The head of a sauce pump takes 100 N from the palm and leads sauce at 2 bar to a nozzle, whose 9.6 mm plug, 11 mm long, enters 83 mm from the axis and locks by a 60° turn of a 2.4 mm lug that starts 3 mm along the plug and reaches 6 mm from the plug's axis. Heights count from the stem's shoulder: the plug's axis lies at 28.3 mm, the stem's 18.2 mm tenon rises 23 mm, with 18.9 mm beads at about 1.5, 4.5 and 7.5 mm and a 17.8 mm sealing lip, and a 10 mm ball with its centre at 12.6 mm may lift 4 mm. At full stroke the neck enters a collar's well, 24.8 mm wide, its rim at 6 mm and floor at −2.4 mm, and must land on a right-hand thread of 22.8 mm crest and 2.4 mm pitch, whose middle climbs from 3 to 5.2 mm, or screw down one turn to lock; a dry release pulls with an estimated 700 N, and 50,000 are made a year.

Pad, arm and neck are one polypropylene moulding, 34.5 mm high, with pad and arm cored from below to walls of about 1.5 mm.

The pad is 42 mm across with a rounded edge for the palm. The arm tapers from 22 to 18 mm wide. A side pin forms the spout inside it, narrowing from 8.6 to 7.2 mm so that the pin draws; the pin is about 11 diameters long, so its tip must be held in the neck's core, or the melt would bend it.

The neck carries four turns of thread, 24.4 mm outside. The lower flank slopes by only 10°, so a press at the stop hardly wedges the collar open.

In the socket, three grooves 0.22 mm deep take the beads. They are shallow enough to strip off the core. A narrower seat at the end squeezes the stem's lip by 0.25 mm on the diameter.

The ball's stop is a stud of two crossed ribs, each 7 x 1.1 mm, because a single blade would buckle sideways under a fast ball. An L-shaped slot under the arm's end locks the nozzle.

The model, in FreeCAD:

```python
"""Head. Z = 0 is the top of the pad, 34.5 above the stem's shoulder; the arm points to -X."""

import FreeCAD as App
import Part
from FreeCAD import Vector
from math import cos, radians, sin, sqrt, tan


def slope(length, angle):
    return length * tan(radians(angle))


DRAFT, CORE_DRAFT, LEAST_DRAFT, ROOT_R = 1, 0.6, 0.5, 0.5
ENTRY = 1  # length of a lead-in
PLUG_PLAY = 0.2
CATCH_PLAY = 0.15
TIP_GRIP = 0.25
TIP_SEAT = 0.5
FLANGE_Z = 172
LID_H = 15.4
LIP_GAP = 0.6
HUB_H = 3.5
COLLAR_H = 14.5
FLANK, STOP_FLANK, CREST, CREST_DRAFT = 30, 10, 0.7, 3  # the lock's flanks that end the stroke are nearly flat
LOCK_D, LOCK_PITCH, LOCK_DEPTH, LOCK_TURNS, LOCK_START = 24.4, 2.4, 1, 4, 3.7
PAD_D, PAD_H, PAD_EDGE_R, BLEND_R, SKIRT_X, SKIRT_RUN, SKIRT_R = 42, 17.5, 2.5, 8, 15, 6, 8
ARM_H, ROOT_X, ROOT_W, SEAM_X, NOSE_W, NOSE_R = 14, 24, 22, 83, 18, 6
HEAD_H, NECK_FOOT_D, NECK_BAND_Z = 34.5, 21.4, 15.5
REACH = 97
NIB_L = 3
NIB_RAMP = 2.5
NIB_W = 1
NIB_H = 1
HEAD_NIB_X = 24.5
HEAD_WALL = 1.5
SPOUT_DROP = 6.2
SPOUT_D = 8.6
KEEL_W = 12.2
KEEL_ROOT_W = 10
PLUG_D = 9.8
PLUG_L = 11
STUD_L = 7
STUD_W = 1.1
CATCH_X = 3
CATCH_L = 2.4
CATCH_W = 2.4
CATCH_ENTRY = (3.2, 6.3)
BEADS = 3
BEAD_PITCH = 3
BEAD_H = 0.22
BEAD_BACK = 0.45
BEAD_LEAD = 1.6
STEM_FREE = 80.5
TENON_D = 18.4
TENON_L = 23
OUTLET_SEAT_Z = 9
BALL_D = 10
BALL_LIFT = 4
SEAT_D = 7
SEAT_ANGLE = 82
LID_Z = FLANGE_Z + LIP_GAP + LID_H
COLLAR_Z = LID_Z + HUB_H
COLLAR_TOP = COLLAR_Z + COLLAR_H
NECK_Z = COLLAR_TOP + STEM_FREE
TOP_Z = NECK_Z + HEAD_H
SEAT_RISE = 90 - SEAT_ANGLE / 2
BALL_RISE = BALL_D / 2 / cos(radians(SEAT_RISE)) - slope(SEAT_D / 2, SEAT_RISE)
OUTLET_BALL_Z = NECK_Z + OUTLET_SEAT_Z + BALL_RISE


def socket_side(diameter, length, z=0):
    """Outline of a plug's socket, from its mouth at z: slack, but for the seat at its end that squeezes the rim of the plug's lip."""
    squeeze, seat = (PLUG_PLAY + TIP_GRIP) / 2, length - TIP_SEAT
    return [(diameter / 2 - slope(depth, LEAST_DRAFT) - less, z + depth)
            for depth, less in ((0, 0), (seat - ENTRY, 0), (seat, squeeze), (length, squeeze))]


def polygon(points, y=0):
    """Closed wire through points of (x, z)."""
    corners = [Vector(x, y, z) for x, z in points]
    return Part.makePolygon(corners + corners[:1])


def turned(*points):
    """The solid that an outline of (radius, height) sweeps about Z."""
    return Part.Face(polygon(points)).revolve(Vector(0, 0, 0), Vector(0, 0, 1), 360)


def fin(thickness, *points):
    """A flat rib with an outline of (x, z)."""
    return Part.Face(polygon(points, -thickness / 2)).extrude(Vector(0, thickness, 0))


def thread(crest_d, root_d, pitch, start, turns, draft=0, under=FLANK, over=FLANK):
    """A right-hand ridge that starts on +X at height start; it points inward if crest_d < root_d."""
    foot = root_d / 2 + (root_d - crest_d) / 6
    depth, lean = abs(crest_d / 2 - foot), slope(CREST / 2, draft)
    low, high = start - CREST / 2, start + CREST / 2
    path = Part.makeHelix(pitch, pitch * turns, root_d / 2)
    path.translate(Vector(0, 0, start))
    profile = polygon([(foot, low - slope(depth, under)), (crest_d / 2 - lean, low),
                       (crest_d / 2 + lean, high), (foot, high + slope(depth, over))])
    return path.makePipeShell([profile], True, True)


def beads(z, grip=0, play=0):
    """The tenon's beads above its shoulder at z, or the socket's grooves for them: a long lead-in and a steep back."""
    rings = []
    for i in range(BEADS):
        depth = (i + 0.5) * BEAD_PITCH
        wall, back, front = (TENON_D + grip) / 2 - slope(depth, LEAST_DRAFT), z + depth - play, z + depth + CREST
        rings.append(turned((wall - BEAD_H, back - BEAD_BACK), (wall + BEAD_H, back),
                            (wall + BEAD_H - slope(CREST, CREST_DRAFT), front), (wall - BEAD_H, front + BEAD_LEAD)))
    return rings


def arm_section(x, width, edge_r, inset):
    """Section across the arm at x; with an inset that of the room in it."""
    foot, radius = width / 2 - inset, edge_r - inset
    top = foot - slope(PAD_H - inset, DRAFT)
    run = slope(radius, (90 - DRAFT) / 2)  # from the sharp corner to the ends of its fillet
    lean, middle = radians(DRAFT), radians((90 + DRAFT) / 2)
    half = [
        (foot, -PAD_H),
        (top + run * sin(lean), -inset - run * cos(lean)),
        (top - run + radius * cos(middle), -inset - radius + radius * sin(middle)),
        (top - run, -inset),
    ]
    r1, r2, r3, r4 = [Vector(x, y, z) for y, z in half]
    l1, l2, l3, l4 = [Vector(x, -y, z) for y, z in half]
    return Part.Wire([
        Part.LineSegment(l1, r1).toShape(),
        Part.LineSegment(r1, r2).toShape(),
        Part.Arc(r2, r3, r4).toShape(),
        Part.LineSegment(r4, l4).toShape(),
        Part.Arc(l4, l3, l2).toShape(),
        Part.LineSegment(l2, l1).toShape(),
    ])


def pad_outline(z, inset):
    """Outline of the palm pad and the root of the arm at height z."""
    radius, side = PAD_D / 2 - inset, ROOT_W / 2 - inset
    # centre of the blend between pad and arm, and where it meets the pad
    reach, blend_y = PAD_D / 2 + BLEND_R, ROOT_W / 2 + BLEND_R
    blend_x = -sqrt(reach**2 - blend_y**2)
    x, y = blend_x * radius / reach, blend_y * radius / reach
    middle = Vector(blend_x, -blend_y, z) + Vector(-blend_x, blend_y + reach, 0).normalize() * (BLEND_R + inset)
    return Part.Wire([
        Part.LineSegment(Vector(-ROOT_X, -side, z), Vector(blend_x, -side, z)).toShape(),
        Part.Arc(Vector(blend_x, -side, z), middle, Vector(x, -y, z)).toShape(),
        Part.Arc(Vector(x, -y, z), Vector(radius, 0, z), Vector(x, y, z)).toShape(),
        Part.Arc(Vector(x, y, z), Vector(middle.x, -middle.y, z), Vector(blend_x, side, z)).toShape(),
        Part.LineSegment(Vector(blend_x, side, z), Vector(-ROOT_X, side, z)).toShape(),
        Part.LineSegment(Vector(-ROOT_X, side, z), Vector(-ROOT_X, -side, z)).toShape(),
    ])


def hood(inset):
    """Palm pad and arm as far as the seam; with an inset the room in them."""
    narrowing = slope(PAD_H - inset, DRAFT)
    pad = Part.makeLoft([pad_outline(-PAD_H, inset), pad_outline(-inset, inset + narrowing)], True, True)
    rim = [e for e in pad.Edges
           if e.CenterOfMass.z > -inset - 0.01 and e.CenterOfMass.x > -ROOT_X + 0.01]
    pad = pad.makeFillet(PAD_EDGE_R - inset, rim)
    arm = Part.makeLoft([arm_section(-SEAM_X, NOSE_W, NOSE_R, inset),
                         arm_section(-ROOT_X, ROOT_W, PAD_EDGE_R, inset)], True, True)
    return pad.fuse(arm).removeSplitter()


def keel(*stations):
    """The spout's tube, which hangs from the top wall, through stations of (x, width)"""
    sections = []
    for x, width in stations:
        side = width / 2 + slope(SPOUT_DROP, DRAFT)
        left, right = Vector(x, -width / 2, -SPOUT_DROP), Vector(x, width / 2, -SPOUT_DROP)
        top_left, top_right = Vector(x, -side, 0), Vector(x, side, 0)
        sections.append(Part.Wire([
            Part.Arc(left, Vector(x, 0, -SPOUT_DROP - width / 2), right).toShape(),
            Part.LineSegment(right, top_right).toShape(),
            Part.LineSegment(top_right, top_left).toShape(),
            Part.LineSegment(top_left, left).toShape(),
        ]))
    return Part.makeLoft(sections, True, True)


def underside():
    """All that lies below the lower edge of arm and skirt."""
    far = 2 * REACH
    block = fin(far, (-far, -ARM_H), (-SKIRT_X - SKIRT_RUN, -ARM_H), (-SKIRT_X, -PAD_H), (far, -PAD_H),
                (far, -far), (-far, -far))
    bends = [e for e in block.Edges
             if abs(e.CenterOfMass.y) < 1 and -REACH < e.CenterOfMass.x < 0]
    return block.makeFillet(SKIRT_R, bends)


def nibs(x, width):
    """Two small wedges under the edges of the arm, square at the back."""
    nib = fin(NIB_W, (0, 0), (-NIB_L - NIB_RAMP, 0), (-NIB_L, -NIB_H), (0, -NIB_H))
    return [nib.translated(Vector(-x, side * (width / 2 - NIB_W), -ARM_H)) for side in (-1, 1)]


def spout_passage():
    """Along the arm, from the nozzle's socket into the neck."""
    end, socket = SEAM_X - TENON_D / 4, PLUG_L + ENTRY
    passage = turned((0, 0), *socket_side(PLUG_D, PLUG_L), (SPOUT_D / 2, socket),
                     (SPOUT_D / 2 - slope(end - socket, CORE_DRAFT), end), (0, end))
    passage.rotate(Vector(0, 0, 0), Vector(0, 1, 0), 90)
    passage.translate(Vector(-SEAM_X, 0, -SPOUT_DROP))
    return passage


def rectangle(length, width, z):
    """Wire of a rectangle about Z."""
    x, y = length / 2, width / 2
    return Part.makePolygon([Vector(-x, -y, z), Vector(x, -y, z), Vector(x, y, z), Vector(-x, y, z), Vector(-x, -y, z)])


def valve_chamber():
    """The stem's grooved socket, and the room above it with the stud, two crossed ribs, that stops the outlet ball"""
    stud = OUTLET_BALL_Z + BALL_D / 2 + BALL_LIFT - TOP_Z
    socket = socket_side(TENON_D, TENON_L, -HEAD_H)
    radius, z = socket[-1]
    room = turned((0, -HEAD_H), *socket, (radius - slope(-z, CORE_DRAFT), -HEAD_WALL), (0, -HEAD_WALL))
    room = room.makeFillet(ROOT_R, [e for e in room.Edges if e.CenterOfMass.z > -HEAD_WALL - 0.01])
    for ring in beads(-HEAD_H, play=CATCH_PLAY):
        room = room.fuse(ring)
    lean = slope(abs(stud + HEAD_WALL), CORE_DRAFT)
    for length, width in ((STUD_L, STUD_W), (STUD_W, STUD_L)):
        room = room.cut(Part.makeLoft([rectangle(length, width, -HEAD_WALL),
                                       rectangle(length - 2 * lean, width - 2 * lean, stud)], True, True))
    return room.removeSplitter()


def bayonet_slot(entry, run, start, length):
    """A slot through the +Y wall of a socket along Z: a way in, and a run across it for the lug, each as (from x, to x)."""
    end = start + length + CATCH_PLAY
    way_in, across = [
        Part.makeBox(right - left, LOCK_D, end - foot, Vector(left, 0, foot))
        for (left, right), foot in ((entry, 0), (run, start - CATCH_PLAY))
    ]
    return way_in.fuse(across).removeSplitter()


root, band = LOCK_D / 2 - LOCK_DEPTH, NECK_BAND_Z - HEAD_H
room = hood(HEAD_WALL).cut(keel((-SEAM_X, KEEL_W), (0, KEEL_ROOT_W)))
head = hood(0).cut(room).cut(underside())

# neck with the lock-down thread
head = head.fuse(
    turned((0, -HEAD_H), (NECK_FOOT_D / 2, -HEAD_H), (root, LOCK_START - HEAD_H - ENTRY), (root, band),
           (LOCK_D / 2, band), (LOCK_D / 2 + slope(-band, CORE_DRAFT), -HEAD_WALL), (0, -HEAD_WALL))
)
head = head.fuse(thread(LOCK_D, 2 * root, LOCK_PITCH, LOCK_START - HEAD_H, LOCK_TURNS, under=STOP_FLANK))
head = head.cut(valve_chamber()).cut(spout_passage())

# the nozzle's L-shaped bayonet, on the dry side of its lip
catch = CATCH_W / 2 + CATCH_PLAY
mouth = App.Placement(Vector(-SEAM_X, 0, -SPOUT_DROP),
                      App.Rotation(Vector(0, -1, 0), Vector(0, 0, -1), Vector(1, 0, 0), "ZXY"))
slot = bayonet_slot(CATCH_ENTRY, (-catch, CATCH_ENTRY[1]), CATCH_X, CATCH_L)
slot.Placement = mouth
head = head.cut(slot)

for nib in nibs(HEAD_NIB_X, ROOT_W):
    head = head.fuse(nib)

result = head
Part.show(result)
```
